Lid for the drive end of a robot's forearm. It covers a circuit board and comes off for service.

From the forearm's end face, on its axis:
- The casting is 104 mm across. On one side a shoulder rises 3 mm, from 52.5 mm off the axis outward; the lid must pass it.
- Four M3 threads, 8.5 deep, lie at a radius of 45.5 mm, at 45 degrees to that side.
- A foam ring of 102 / 96 mm, 1.5 thick, lies on the face and seals when squeezed to 1 mm. It mustn't be crushed further, however hard the screws are driven.
- The board and its wires stay below the face.
- The wrist swings past; stay under 60 mm high.
- People bump into it, so no sharp edges and no raised screw heads.
- Dust, splashes, 5 to 40 °C. 60 a year.

Sixty lids a year don't repay a mould, so it is printed in PA12 powder, which is tough enough for knocks and needs no supports inside.

The lid is 104 mm across and 11 high, with 2.5 mm walls and a 3 mm rounded edge. That passes the casting's shoulder by 0.5 mm.

The foam decides the underside. Four pillars stand directly on the casting round the screws, and the rim between them is 1 mm shorter. The screws clamp pillar to metal, and the foam is always squeezed from 1.5 to 1 mm. The rim presses on the outer half of the ring's width.

The screw heads sit in wells 7 mm deep, well below the surface, with 4 mm of nylon under each. An M3 x 10 screw then has 6 mm of thread in the casting.

The part in FreeCAD (millimetres):

```python
"""Forearm cap."""

import FreeCAD as App
import Part
from FreeCAD import Vector
from math import cos, radians, sin, tan

DRAFT = 1.2
TUBE_R = 52
TUBE_CAP = 9
CAP_WALL = 2.5
CAP_SEAT = 4
CAP_GAP = 1
CAP_FOAM = (3, 1.5)

CAP_SCREWS = {"Large": (73, 4), "Medium": (56, 4), "Small": (45.5, 3)}  # radius, thread
CAP_GASKETS = {"Large": 162, "Medium": 126, "Small": 102}  # outside diameters
METRIC = {2.5: (0.45, 2.9, 4.5, 2), 3: (0.5, 3.4, 5.5, 2.5), 4: (0.7, 4.5, 7, 3), 5: (0.8, 5.5, 8.5, 4), 6: (1, 6.6, 10, 5), 8: (1.25, 9, 13, 6), 10: (1.5, 11, 16, 8)}

Z = Vector(0, 0, 1)


def polar(radius, angle):
    return radius * cos(radians(angle)), radius * sin(radians(angle))


def circle_of(diameter, count, turn=0):
    return [polar(diameter / 2, turn + 360 * k / count) for k in range(count)]


def taper(length):
    return abs(length) * tan(radians(DRAFT))


def drafted_disc(bottom, top, height, edge):
    """A cone with its upper edge rounded."""
    disc = Part.makeCone(bottom, top, height)
    return disc.makeFillet(edge, [e for e in disc.Edges if e.CenterOfMass.z > height - 0.01])


def cap_screw_holes(name, height):
    radius, thread = CAP_SCREWS[name]
    _, hole, head, _ = METRIC[thread]
    holes = []
    for x, y in circle_of(2 * radius, 4, 45):
        holes.append(Part.makeCylinder(hole / 2, height, Vector(x, y, 0)))
        holes.append(Part.makeCylinder((head + 1) / 2, height - CAP_SEAT, Vector(x, y, CAP_SEAT)))
    return holes


name = "Small"
radius = TUBE_R
height = TUBE_CAP + 2
edge = 3

spot, thread = CAP_SCREWS[name]
top = radius - taper(height)

# The room inside, less the screw bosses; its seam lies within a boss
room = drafted_disc(radius - CAP_WALL, top - CAP_WALL, height - CAP_WALL, max(edge - CAP_WALL, 0.5))
room = room.rotated(Vector(0, 0, 0), Z, 45)
boss_d = METRIC[thread][2] + 5
boss = Part.makeCylinder(boss_d / 2, height, Vector(spot, 0, 0))
boss = boss.fuse(Part.makeBox(10, boss_d, height, Vector(spot, -boss_d / 2, 0))).removeSplitter()
for k in range(4):
    room = room.cut(boss.rotated(Vector(0, 0, 0), Z, 45 + 90 * k))
room = max(room.Solids, key=lambda s: s.Volume)

cap = drafted_disc(radius, top, height, edge).cut(room)

# Gap for the gasket
gasket_bore = CAP_GASKETS[name] - 2 * CAP_FOAM[0] - 0.4
gap = Part.makeCylinder(radius + 1, CAP_GAP).cut(Part.makeCylinder(gasket_bore / 2, CAP_GAP))
cap = cap.cut(gap)

for hole in cap_screw_holes(name, height):
    cap = cap.cut(hole)

result = cap.removeSplitter()
Part.show(result)
```
